- Gives an artificial thigh its shape under trousers. This is the front shell, and a rear shell closes it.
- Datum: the knee axis. Heights go up from it, depths forward, x outward.
- The 30 mm thigh tube passes 9 mm forward at 53 mm height and leans 30° forward. It is the only thing to hold on to.
- The 59 mm wide hip housing stands over the tube, inside the shell, and ends at 283 mm. The hip's links, up to 59 mm wide too, rise from it past 289 mm, where they swing between 47 and 131 mm forward.
- The 44 mm knee coupling stands 9 mm forward, and the calf folds up behind it, to a stop at 135°.
- The shells meet on a seam 43 mm forward at 112 mm height, leaning 13° forward.
- Four 2.9 mm tapping screws come from behind, at x and height −44/130, 47/130, −55/240 and 62/240.
- At most 160 mm wide.
- It bears knocks, but no body weight.
- 150 a year, each to its wearer's shape and alignment.

No two of these are alike, which rules out any mould. I print the shell in PA12 powder and lacquer it. The wall is 2.6 mm, enough for a cover that bears only knocks.

It holds itself on the tube. An 8 mm thick web at 112 mm height is bored to the tube's 30 mm and its lean, and the screws draw the rear shell against it like a clamp. Each screw bites into a solid post with a 2.3 mm pilot, 11 mm deep, joined to the side wall by a rib.

At the top a notch with rounded lips leaves the hip's links free to swing, and an opening in its floor lets them through to the housing below. At the knee the shell is cut away behind, so that it passes the coupling from the front and the calf can fold up.

The model, in CadQuery:

```python
"""Thigh cover front. z counts from the floor, with the knee axis at 530, and y points backward."""

import cadquery as cq
from math import copysign, cos, hypot, radians, sin, tan

THROUGH = 400


def polar(length, angle):
    return (length * cos(radians(angle)), length * sin(radians(angle)))


KNEE_Z = 530
HIP_Z = 875
THIGH = [(563, -42, 47, -50, 21, 2.8), (567, -46, 51, -55, 26, 2.8), (577, -49, 54, -61, 30, 2.8), (610, -54, 56, -77, 27, 2.7), (660, -58, 61, -101, 9, 2.6), (707, -62, 69, -121, -13, 2.5),
         (755, -68, 75, -137, -31, 2.5), (800, -68, 74, -143, -39, 2.5), (822, -64, 70, -139, -41, 2.5), (842, -58, 64, -129, -45, 2.6), (858, -51, 56, -115, -51, 2.8),
         (868, -44, 47, -104, -57, 2.7), (875, -33, 34, -95, -63, 2.5), (878, -22, 20, -89, -69, 2.3)]
COVER_WALL = 2.6
NOTCH = dict(x=(-35, 31), z=819, corner=19, lip=4)
KNEE_HOLLOW = [(-14, 555, 0), (-13, 642, 40), (50, 690, 0)]  # room for the calf to 3 degrees past the flexion stop
SADDLE_Z, SADDLE_T, SEAM_LEAN, SEAM_FOOT, SEAM_BEND = 642, 8, 13, 622, 800  # the shells clamp the thigh tube here
HIP_OPENING, ADAPTER_OPENING, COVER_SEAT = ((-30.6, 30.6), (-131, -47)), 630, 3  # each cover is printed to the alignment found on the trial leg
COVER_SCREWS = [(-44, 660), (47, 660), (-55, 770), (62, 770)]  # x, z
RECEIVER_D = 44
ADAPTER_H = 23
THIGH_TUBE_D = 30
REAR_LINK = 108
HIP_PITCH = 10
REAR_LEAN = 4
UPPER_HINGE = polar(REAR_LINK, 90 - REAR_LEAN)
HIP_PYRAMID = (-15, -48)
KNEE_PYRAMID = (-9, 30)
TUBE_LEAN = 30  # the thigh tube runs forward, so that the hip lies ahead of the load line and the knee behind it
TUBE_FOOT = (KNEE_PYRAMID[0], KNEE_Z + KNEE_PYRAMID[1] + ADAPTER_H)
TUBE_HEAD = (
    cq.Location((0, 0, 0), (1, 0, 0), HIP_PITCH)
    * cq.Location((0, HIP_PYRAMID[0] - UPPER_HINGE[0], HIP_PYRAMID[1] - UPPER_HINGE[1] - ADAPTER_H))
).toTuple()[0]  # from the upper hinge
THIGH_TUBE_L = (HIP_Z + TUBE_HEAD[2] - TUBE_FOOT[1]) / cos(radians(TUBE_LEAN))


def eased(rows, marks, where):
    """The row at a place between the marks, on curves that pass through all rows and never overshoot them."""
    rates = [[(v - u) / (t - s) for u, v in zip(a, b)] for a, b, s, t in zip(rows, rows[1:], marks, marks[1:])]
    slopes = [rates[0], *([2 * p * q / (p + q) if p * q > 0 else 0 for p, q in zip(a, b)] for a, b in zip(rates, rates[1:])), rates[-1]]
    k = min(max(sum(m <= where for m in marks), 1), len(rows) - 1) - 1
    h = marks[k + 1] - marks[k]
    t = (where - marks[k]) / h
    return [(1 + 2 * t) * (1 - t) ** 2 * a + t * (1 - t) ** 2 * h * p + t * t * (3 - 2 * t) * b + t * t * (t - 1) * h * q for a, b, p, q in zip(rows[k], rows[k + 1], slopes[k], slopes[k + 1])]


def girth(z, x0, x1, y0, y1, fullness, count=28):
    """Points round one row, from the back; fullness 2 is an ellipse, 4 nearly square."""
    points = []
    for k in range(count):
        u, v = polar(1, 97 + 360 * k / count)
        reach = (abs(u) ** fullness + abs(v) ** fullness) ** (-1 / fullness)
        points.append(cq.Vector((x0 + x1) / 2 + (x1 - x0) / 2 * u * reach, (y0 + y1) / 2 + (y1 - y0) / 2 * v * reach, z))
    return points


def sculpted(rows, grow=0.0, past=(0, 0), count=22):
    """A loft through the rows, grown square to its skin; past moves its lower and upper end outward."""
    marks = [0]
    for a, b in zip(rows, rows[1:]):
        marks.append(marks[-1] + hypot(b[0] - a[0], sum(abs(v - u) for u, v in zip(a[1:5], b[1:5])) / 3))
    grid = [girth(*eased(rows, marks, marks[-1] * i / (count - 1))) for i in range(count)]
    wires = []
    for i, ring in enumerate(grid):
        below, above = grid[max(i - 1, 0)], grid[min(i + 1, count - 1)]
        points = [p + (ring[(j + 1) % len(ring)] - ring[j - 1]).cross(above[j] - below[j]).normalized() * grow for j, p in enumerate(ring)]
        if i in (0, count - 1):
            level = sum(p.z for p in points) / len(points) + (past[1] if i else -past[0])
            points = [cq.Vector(p.x, p.y, level) for p in points]
        wires.append(cq.Wire.assembleEdges([cq.Edge.makeSpline(points, periodic=True, parameters=list(range(len(points) + 1)))]))
    return cq.Workplane(obj=cq.Solid.makeLoft(wires))


def across(points):
    """Extrudes a side view (y, z) evenly about the middle plane."""
    return cq.Workplane("YZ", origin=(-THROUGH / 2, 0, 0)).polyline(points).close().extrude(THROUGH)


def notch(grow=0.0):
    (x0, x1), z = NOTCH["x"], NOTCH["z"] - grow
    return (
        cq.Workplane("XZ", origin=(0, THROUGH / 2, 0))
        .polyline([(x0 - grow, z), (x1 + grow, z), (x1 + grow, z + 80), (x0 - grow, z + 80)])
        .close()
        .extrude(THROUGH)
        .edges("|Y")
        .edges("<Z")
        .fillet(NOTCH["corner"] + grow)
    )


def knee_hollow(grow=0.0):
    points = [(y - grow, z + grow / 2) for y, z, r in KNEE_HOLLOW]
    return (
        across([*points, (KNEE_HOLLOW[-1][0], KNEE_HOLLOW[0][1])])
        .edges("|X")
        .edges(cq.selectors.NearestToPointSelector((0, *points[1])))
        .fillet(KNEE_HOLLOW[1][2])
    )


def seam_y(z):
    return TUBE_FOOT[0] - (SADDLE_Z - TUBE_FOOT[1]) * tan(radians(TUBE_LEAN)) - (min(z, SEAM_BEND) - SADDLE_Z) * tan(radians(SEAM_LEAN))


def rear_of_seam():
    top = THIGH[-1][0] + 10
    return across([(seam_y(SEAM_FOOT), SEAM_FOOT), (80, SEAM_FOOT), (80, top), (seam_y(top), top), (seam_y(top), SEAM_BEND)])


def thigh_room():
    """The hollow of the thigh cover, less the saddle and the screw posts."""
    top = THIGH[-4][0]
    room = (
        sculpted(THIGH, -COVER_WALL, past=(-0.8, 0))
        .cut(cq.Workplane("XY", origin=(0, 0, top)).box(200, 2 * THROUGH, 900 - top, centered=(True, True, False)))
        .cut(notch(COVER_WALL + 0.8))
        .cut(knee_hollow(COVER_WALL))
        .cut(cq.Workplane("XY", origin=(0, seam_y(SADDLE_Z), SADDLE_Z)).box(THROUGH, 54, SADDLE_T))
    )
    for x, z in COVER_SCREWS:
        rib = (
            cq.Workplane("XZ", origin=(x + copysign(12.5, x), 60, z))
            .slot2D(25 + 11, 11)
            .extrude(60 - (seam_y(z) - 14))
        )
        room = room.cut(rib)
    return room


def thigh_cover():
    (x0, x1), (y0, y1) = HIP_OPENING
    hip_opening = (
        cq.Workplane("XY", origin=((x0 + x1) / 2, (y0 + y1) / 2, NOTCH["z"] - 6))
        .rect(x1 - x0, y1 - y0)
        .extrude(36)
        .edges("|Z")
        .fillet(6)
    )
    collar_d = RECEIVER_D + 1
    collar = (
        cq.Workplane("XY", origin=(0, (KNEE_PYRAMID[0] + 40) / 2, THIGH[0][0] - 1))
        .slot2D(40 - KNEE_PYRAMID[0] + collar_d, collar_d, 90)
        .extrude(ADAPTER_OPENING - THIGH[0][0] + 1)
    )
    lean = radians(TUBE_LEAN)
    tube = (
        cq.Workplane(cq.Plane(origin=(0, *TUBE_FOOT), xDir=(1, 0, 0), normal=(0, -sin(lean), cos(lean))))
        .circle(THIGH_TUBE_D / 2)
        .extrude(THIGH_TUBE_L)
    )
    cover = (
        sculpted(THIGH)
        .cut(notch())
        .edges()
        .filter(lambda e: e.geomType() != "LINE" and min(e.startPoint().z, e.endPoint().z) > NOTCH["z"] - 1)
        .fillet(NOTCH["lip"])
        .cut(knee_hollow())
        .cut(thigh_room())
        .cut(hip_opening)
        .cut(collar)
        .cut(tube)
    )
    for x, z in COVER_SCREWS:
        for d, depth in [(3.2, COVER_SEAT), (2.3, 14)]:
            cover = cover.cut(cq.Workplane("XZ", origin=(x, seam_y(z) + COVER_SEAT, z)).circle(d / 2).extrude(depth))
    return cover


result = thigh_cover().cut(rear_of_seam())
```
